Design the driven wheel of a small indoor toy robot, two to each robot and 200,000 a year. It is pressed on a 3 mm steel axle that stands 7.7 mm out of its bearing, whose end face is the datum, and is knurled to 3.15 mm between 4.2 and 7.2 mm from there; it carries a rubber tyre 35 mm outside, 29.2 mm inside and 6.4 mm wide, with an inner groove 0.7 mm deep that is 1.6 mm wide at its floor. The wheel takes up to 9 N of weight and 79 mN m at stall, and it turns in an opening that reaches from 0.6 to 10 mm from the datum.

The tyre must not creep round or off under 79 mN m, which is 4.5 N at the tread. The rim is 30 mm, so the tyre is stretched by nearly 3%, and a ridge 0.7 mm high fills its groove.

Moulded polypropylene suits the hub, because it gives over the knurl without cracking. The hub is 6.4 mm across with a 2.94 mm bore. The bore is blind and stops on the axle's end with the hub 0.2 mm from the bearing. That sets the end play without a gauge.

The rim is 7 mm wide, a little more than the tyre. It lies 1.8 to 8.8 mm from the datum, inside the opening. A web 1.6 mm thick on the bearing's side joins it to the hub, and six ribs stiffen the dish against side loads.

The mould parts round the ridge, so the ridge needs no slide, and the tyre covers the parting line.

CAD program (CadQuery, mm):

```python
"""Wheel."""

import math
import cadquery as cq

THIN = 1.6  # inner mouldings
PIN_DRAFT = 0.6
END_PLAY = 0.2
TIGHT = 0.06
SLEEVE_D = 6.4
SLEEVE_END = 18
AXLE_D = 3
AXLE_L = 27
AXLE_Z = -1.3
RIM_D = 30
WHEEL_Z = 19.8
WHEEL_W = 7
RIM_RIDGE = (0.7, 1.6)


def slope(degrees):
    return math.tan(math.radians(degrees))


def turned(profile):
    """A profile of (radius, height) points turned about the z axis."""
    return cq.Workplane("XZ").polyline(profile).close().revolve(360, (0, 0), (0, 1))


def wall(x, y, z, draft=PIN_DRAFT):
    """A rib between these pairs of coordinates that narrows from the first z to the second."""
    length, thickness, height = x[1] - x[0], y[1] - y[0], z[1] - z[0]
    narrowing = 2 * height * slope(draft)
    return (
        cq.Workplane("XY", origin=(sum(x) / 2, sum(y) / 2, z[0]))
        .rect(length, thickness)
        .workplane(offset=height)
        .rect(length - narrowing, thickness - narrowing)
        .loft(ruled=True)
    )


def blind_bore(diameter, mouth, floor, lead=(0.2, 0.2)):
    """A hole along z with a lead-in of that width and depth; a shaft is pressed in as far as its floor."""
    r = diameter / 2
    return turned([(0, mouth), (r + lead[0], mouth), (r, mouth + math.copysign(lead[1], floor - mouth)), (r, floor), (0, floor)])


def make_wheel():
    """A dished wheel with its web at z = 0, toward the bearing, whose end face (the datum) is at z = -1.8. A ridge round the rim lies in the tyre's groove."""
    rim, width, hub, (ridge, half) = RIM_D / 2, WHEEL_W, SLEEVE_D / 2, (RIM_RIDGE[0], RIM_RIDGE[1] / 2)
    side = [(rim - 0.4, width / 2), (rim - 0.04, width / 2 - 0.4), (rim, half + 0.3), (rim + ridge, half)]
    tread = [*((r, width / 2 - z) for r, z in side), *((r, width / 2 + z) for r, z in reversed(side))]
    wheel = turned([(0, SLEEVE_END + END_PLAY - WHEEL_Z), (hub, SLEEVE_END + END_PLAY - WHEEL_Z), (hub + 0.1, 0), *tread,
                    (rim - 1.4, width), (rim - 1.5, THIN), (hub + 0.1, THIN), (hub, width), (0, width)])
    rib = wall((hub - 0.5, rim - 1), (-0.55, 0.55), (1, width - 2))
    for i in range(6):
        wheel = wheel.union(rib.rotate((0, 0, 0), (0, 0, 1), 60 * i))
    return wheel.cut(blind_bore(AXLE_D - TIGHT, SLEEVE_END + END_PLAY - WHEEL_Z, AXLE_Z + AXLE_L - WHEEL_Z))


result = make_wheel()
```
